To balance a towed body we add ballast near its nose, in steps of about 0.9 kg. Two pieces lie one behind the other under the projector and two above it, 24 a year in all.

Datum: the hull's axis, and the front ends of four frame bars. The projector has a waist of radius 119 there, which ends 26 mm ahead of the bars; beyond it the rim has a radius of 142.5. Each bar end has an M6 thread, 14 mm deep, at 120 mm to the side and 106.4 mm above or below the axis. One M6 x 35 screw at each side holds a pair. The dome outside leaves a radius of 180. The projector's lead, 7 mm thick, runs aft over the top of the waist, about 158 mm above the axis; it unplugs at the projector. Water surges past the projector's rim, so don't fill that passage more than you must.

The crew must be able to fit or remove a weight with the projector in place. The pieces stand in seawater and carry only their own weight.

The projector stays in place, so the weight has to go on sideways. I make it an arc of 160°: its ends stop short of the waist's widest line, and it slides on from below or above. The projector's lead crosses the way from above, so the crew switch the drive off and unplug it before they fit or remove an upper weight.

The arc runs from radius 121, 2 mm clear of the waist, to 143, about level with the rim, so only two 20 mm ears reach into the water's way. Each ear has a 6.6 mm hole on the bar's thread.

In 12 mm plate the outline has about 9,400 mm², which makes 0.9 kg in stainless steel. Two plates take 24 of the 26 mm in the waist, and the 35 mm screw still enters the bar by 11. A plate on its own needs M6 x 20 screws, which enter by 8: the 35 mm ones would stop at the end of the 14 mm thread and leave the plate 9 mm of play. A flat outline is laser-cut, with only the holes drilled. 316 needs no coating in seawater.

CAD program (FreeCAD, mm):

```python
"""Trim weight. It lies in the projector's waist, and only its ears stand out past the rim. Each one moves the fish's centre of gravity 2 mm forward."""

import math
import FreeCAD as App
import Part
from FreeCAD import Vector

WAIST_R = 119
BAND_R = 178.8
BAND_T = 5
BAR_W = 25
BAR_H = 12
BAR_Y = 120
BAR_Z = math.sqrt((BAND_R - BAND_T - 0.05) ** 2 - (BAR_Y + BAR_W / 2) ** 2) - BAR_H / 2  # the bar's outer corner touches the steel band round the four bars
WEIGHT_R0 = WAIST_R + 2
WEIGHT_R1 = 143
WEIGHT_ANGLE = 160
WEIGHT_EAR = 20
WEIGHT_T = 12
WEIGHT_SCREWS = [Vector(side * BAR_Y, -BAR_Z, 0) for side in (-1, 1)]


def polar(radius, angle):
    a = math.radians(angle)
    return Vector(radius * math.cos(a), radius * math.sin(a), 0)


def extruded(curves):
    wire = Part.Wire([c.toShape() for c in curves])
    return Part.Face(wire).extrude(Vector(0, 0, WEIGHT_T))


mean = (WEIGHT_R0 + WEIGHT_R1) / 2
end_r = (WEIGHT_R1 - WEIGHT_R0) / 2
start = 270 - WEIGHT_ANGLE / 2
end = 270 + WEIGHT_ANGLE / 2

weight = extruded([
    Part.Arc(polar(WEIGHT_R1, start), polar(WEIGHT_R1, 270), polar(WEIGHT_R1, end)),
    Part.Arc(polar(WEIGHT_R1, end), polar(mean, end) + polar(end_r, end + 90), polar(WEIGHT_R0, end)),
    Part.Arc(polar(WEIGHT_R0, end), polar(WEIGHT_R0, 270), polar(WEIGHT_R0, start)),
    Part.Arc(polar(WEIGHT_R0, start), polar(mean, start) + polar(end_r, start - 90), polar(WEIGHT_R1, start)),
])

ears = []
holes = []
for screw in WEIGHT_SCREWS:
    out = Vector(screw).normalize()
    side = Vector(-out.y, out.x, 0) * (WEIGHT_EAR / 2)
    root = out * mean
    ears.append(extruded([
        Part.LineSegment(root - side, screw - side),
        Part.Arc(screw - side, screw + out * (WEIGHT_EAR / 2), screw + side),
        Part.LineSegment(screw + side, root + side),
        Part.LineSegment(root + side, root - side),
    ]))
    holes.append(Part.makeCylinder(3.3, WEIGHT_T, screw))

weight = weight.multiFuse(ears).removeSplitter()
for hole in holes:
    weight = weight.cut(hole)

result = weight
Part.show(result)
```
